- Seals two openings in the top of a pool robot's dry box, 3 m down, and passes a push on the start button to a switch inside.
- Datum: the box's flat top face. The light opening is a slot 47 × 14 mm. The button's hole is 9 mm across, 35 mm behind the slot's middle and 1 mm to the left.
- A rigid window plate clamps down from above. Six round spigots on it, 5.4 mm across, stand on the face and hold the plate 1.6 mm above it; their 2.9 mm screws pass through them. From the slot's middle (x right, y back) they are at (−29.7, −9), (30.7, −9), (30.7, 14), (−26.5, 14.5), (−13, 35) and (11, 35).
- The face and the plate have the same outline. On the same axes its corners are at (−35, −14.3), (36, −14.3), (36, 18), (19, 53), (−15, 53) and (−35, 10), the first two rounded by 6 mm and the others by 8 mm. Over the button's hole the plate has a recess 9 mm across and 1 mm deep, which the water fills.
- The switch's top is 2.5 mm below the face. It needs 5.2 N and 0.25 mm, and depth alone mustn't press it.
- The button's stem, 3.6 mm, pushes from above and must be sprung back.
- 50,000 a year.

One silicone pressing does both jobs, so there is no separate gasket, boot or spring.

A full 2 mm sheet would need a large clamping force over its whole area. The sheet is therefore only 0.8 mm thick and lies loose. Beads 1.8 mm wide and 2 mm high ring the two openings. The plate squeezes them to 1.6 mm, or 20 %, and they cover only about 270 mm². The window's plate stays flat with six small screws.

Over the button's hole is a web 0.7 mm thick with a 4.4 mm plunger below it, which as moulded ends 0.2 mm above the switch. The squeezed bead takes the web down by up to 0.4 mm, so the plunger may then rest on the switch and bend the web by up to 0.2 mm. The web's rim carries part of the water's load. The plunger gets that on a circle about midway between itself and the rim: at 3 m, 35 mm² × 0.03 MPa = 1.1 N, a fifth of what the switch needs. The bent web, at about 2 N/mm, adds 0.4 N at most, and 1.5 N still doesn't press the switch. So bent, the web hardly springs the button back: with the switch pressed by 0.25 mm it is only 0.05 mm past flat, which gives 0.1 N. The switch's own spring lifts the plunger and the button.

Holes of 5.6 mm clear the spigots. These come with the plate, so the sheet is first laid on by eye, with its plunger in the button's hole and its own holes over those for the screws. The spigots are 0.4 mm into the sheet when the plate meets the beads, and so centre it before the squeeze.

CAD program (build123d, mm):

```python
"""Button mat. The window's gasket: a thin sheet with a bead round each opening, and a plunger on a small web that passes the button's push to the switch.
Drawn in the robot's coordinates: the box's top face is at z = 198, and the middle of the light opening at x = 69, y = 32."""

from math import acos, radians, sin, tan
from build123d import *

SUB = Mode.SUBTRACT
DRAFT = tan(radians(0.7))


def outline(points):
    """A closed wire through (x, y) or (x, y, corner radius)."""
    edges, corners = [], []
    for before, p, after in zip(points[-1:] + points[:-1], points, points[1:] + points[:1]):
        here = Vector(p[:2])
        if len(p) < 3 or not p[2]:
            corners.append((here, None, here))
            continue
        a, b = (Vector(before[:2]) - here).normalized(), (Vector(after[:2]) - here).normalized()
        half = acos(a.dot(b)) / 2
        corners.append((here + a * p[2] / tan(half), here + (a + b).normalized() * p[2] * (1 / sin(half) - 1), here + b * p[2] / tan(half)))
    for (start, middle, end), following in zip(corners, corners[1:] + corners[:1]):
        if middle:
            edges.append(Edge.make_three_point_arc(start, middle, end))
        if (following[0] - end).length > 1e-6:
            edges.append(Edge.make_line(end, following[0]))
    return Wire(edges)


def turned(profile, at=(0, 0)):
    """A round body from its (r, z) outline."""
    return Pos(at) * Solid.revolve(Face(Plane.XZ * outline(profile)), 360, Axis.Z)


def post(at, root, tip, d):
    """A drafted boss, d across at its tip."""
    return turned([(0, root), (d / 2 + abs(tip - root) * DRAFT, root), (d / 2, tip), (0, tip)], at)


def rectangle(x0, x1, y0, y1, r=0, back=None):
    back = r if back is None else back
    return [(x0, y0, r), (x1, y0, r), (x1, y1, back), (x0, y1, back)]


def grown(points, by):
    """An anticlockwise outline moved outward."""
    out = []
    for before, p, after in zip(points[-1:] + points[:-1], points, points[1:] + points[:1]):
        here = Vector(p[:2])
        u, v = (here - Vector(before[:2])).normalized(), (Vector(after[:2]) - here).normalized()
        m, n = Vector(u.Y, -u.X), Vector(v.Y, -v.X)
        moved = here + (m + n) * (by / (1 + m.dot(n)))
        out.append((moved.X, moved.Y, max(p[2] + (by if u.cross(v).Z > 0 else -by), 0.3) if len(p) > 2 and p[2] else 0))
    return out


WINDOW, WINDOW_LONG, WINDOW_WIDE = (69, 32), 53, 20
BUTTON = (68, 67)


def oblong(at, long, wide):
    return rectangle(at[0] - long / 2, at[0] + long / 2, at[1] - wide / 2, at[1] + wide / 2, wide / 2)


BOARD_THICK = 1.6
TOWER = [(34, 17.7, 6), (105, 17.7, 6), (105, 50, 8), (88, 85, 8), (54, 85, 8), (34, 42, 8)]
WEB_D = 9
WEB_THICK = 0.7
TOWER_TOP = 198
MAT_THICK = 2
MAT_SHEET, BEAD = 0.8, 1.8  # only the two beads are squeezed: 270 mm2, about 40 N for each screw
WINDOW_SCREWS = [(39.3, 23), (99.7, 23), (99.7, 46), (42.5, 46.5), (BUTTON[0] - 12, BUTTON[1]), (BUTTON[0] + 12, BUTTON[1])]
PANEL_Z = 184.4
SWITCH_HIGH = 9.5


def light_opening():
    return oblong(WINDOW, WINDOW_LONG - 6, WINDOW_WIDE - 6)


top = TOWER_TOP + MAT_THICK
with BuildPart() as mat:
    with BuildSketch(Plane.XY.offset(TOWER_TOP)):
        add(Face(outline(grown(TOWER, -0.2))))
        add(Face(outline(light_opening())), mode=SUB)
        with Locations(*WINDOW_SCREWS):
            Circle(2.8, mode=SUB)
    extrude(amount=MAT_SHEET)
    with BuildSketch(Plane.XY.offset(TOWER_TOP)):
        add(Face(outline(grown(light_opening(), 0.4 + BEAD)), [outline(grown(light_opening(), 0.4))]))
        with Locations(BUTTON):
            Circle(WEB_D / 2 + BEAD)
    extrude(amount=MAT_THICK)
    add(post(BUTTON, TOWER_TOP, top - WEB_THICK, WEB_D - 0.2), mode=SUB)
    add(post(BUTTON, top, PANEL_Z + BOARD_THICK + SWITCH_HIGH + 0.2, 4.4))

result = mat.part
```
